Needed: the piece that keeps a handwheel at its height above a bearing on a vertical lift screw, and passes the clamping force of the nut above the wheel down to that bearing.

- The shaft is 10 mm in diameter.
- Below lies the bearing's inner ring, 15.1 mm across its face. The outer ring, which stands still, begins at 15.7 mm.
- The wheel's hub sits 8.5 mm above the ring's face.
- A fixed plate surrounds the shaft with a 20 mm hole.
- The M8 nut is tightened to 8 N m, about 5 kN.
- It turns with the shaft, by hand, in a dusty workshop.
- Yearly need: 200.

Only the inner ring may be touched, so the outside is 15 mm: nearly the ring's full face, yet clear of the standing outer ring, and 2.5 mm clear of the plate's hole all round. The bore is 10.2, which slips over the shaft; the clamped faces, not the bore, do the work.

The height of 8.5 mm sets the wheel's place. Both ends are faced, since a face out of square would bend the shaft when the nut is tightened. With its 0.3 mm outer chamfers each face keeps about 81 mm², so 5 kN presses with some 62 MPa, which stainless 303 bears easily. It is turned from bar and needs no coating.

The model, in build123d:

```python
"""Wheel spacer."""

from build123d import *

BASE_H = 100
FOOT_T = 8
COLUMN_H = 551
COLUMN_Z = BASE_H + FOOT_T
CAP_T, CAP_Z = 10, COLUMN_Z + COLUMN_H
LIFT_JOURNAL = 10
CAP_LIP = 1.5
WHEEL_Z = 676
WHEEL_SPACER_D = 15


def half_section(points):
    with BuildSketch(Plane.XZ) as section:
        Polygon(*points, align=None)
    return section.sketch


def spacer_profile(bore, d, high):
    return [(bore / 2, 0), (d / 2 - 0.3, 0), (d / 2, 0.3), (d / 2, high - 0.3), (d / 2 - 0.3, high), (bore / 2, high)]


WHEEL_SPACER = (LIFT_JOURNAL + 0.2, WHEEL_SPACER_D, WHEEL_Z - CAP_Z - CAP_T + CAP_LIP)

with BuildPart() as spacer:
    revolve(half_section(spacer_profile(*WHEEL_SPACER)), Axis.Z)

result = spacer.part
```
